A folding saw stand has two main legs of 32 mm round steel tube, parallel where this part meets them, 612 mm between centre lines. This part ties them together.

- Join both legs permanently, square to them and in their common plane.
- Hold them parallel when the stand is shoved sideways: allow 10 N m of bending at each end, in the plane of the legs.
- Act as the stop for the folding frame, whose two 32 mm tubes land on it 212 mm either side of its middle.
- Survive rain, and the heat of a paint oven after joining.
- 15,000 a year.

Both legs are steel tube and the joint is permanent, so I weld in a tube of S355, 20 x 1.5 mm. Its section modulus is 375 mm³, so 10 N m gives 27 MPa, which leaves plenty for the knock of the folding frame.

Each end is coped with a 32 mm saddle, so it sits round the leg and the weld has an even seam. The tube measures 580 mm between the saddle floors and 587 mm over their tips. Apart from one vent, sawing and coping are all the cutting it needs.

Welded at both ends it would be a sealed hollow, and its air would push out through the weld or the paint in the oven. A 4 mm vent through one wall lets it out. The vent sits 274 mm from the middle, 62 mm outboard of where the folding frame lands, and on the neutral line for the sideways bending.

The model, in FreeCAD:

```python
"""Leg cross tube."""

import FreeCAD as App
import Part
from FreeCAD import Vector

TUBE = 32
CROSS_TUBE = 20
WALL = 1.5
VENT = 4  # lets the air out of welded hollows
FOOT_Y = 306

start = Vector(0, -FOOT_Y, 0)
along = Vector(0, 1, 0)
outer = Part.makeCylinder(CROSS_TUBE / 2, 2 * FOOT_Y, start, along)
bore = Part.makeCylinder(CROSS_TUBE / 2 - WALL, 2 * FOOT_Y, start, along)
tube = outer.cut(bore)

# A saddle for the side tube at each end, and the vent.
saddles = [
    Part.makeCylinder(
        TUBE / 2, 2 * CROSS_TUBE, Vector(-CROSS_TUBE, y, 0), Vector(1, 0, 0)
    )
    for y in (FOOT_Y, -FOOT_Y)
]
vent = Part.makeCylinder(
    VENT / 2, CROSS_TUBE, Vector(0, FOOT_Y - TUBE, 0), Vector(0, 0, -1)
)

result = tube.cut(saddles).cut(vent)
Part.show(result)
```
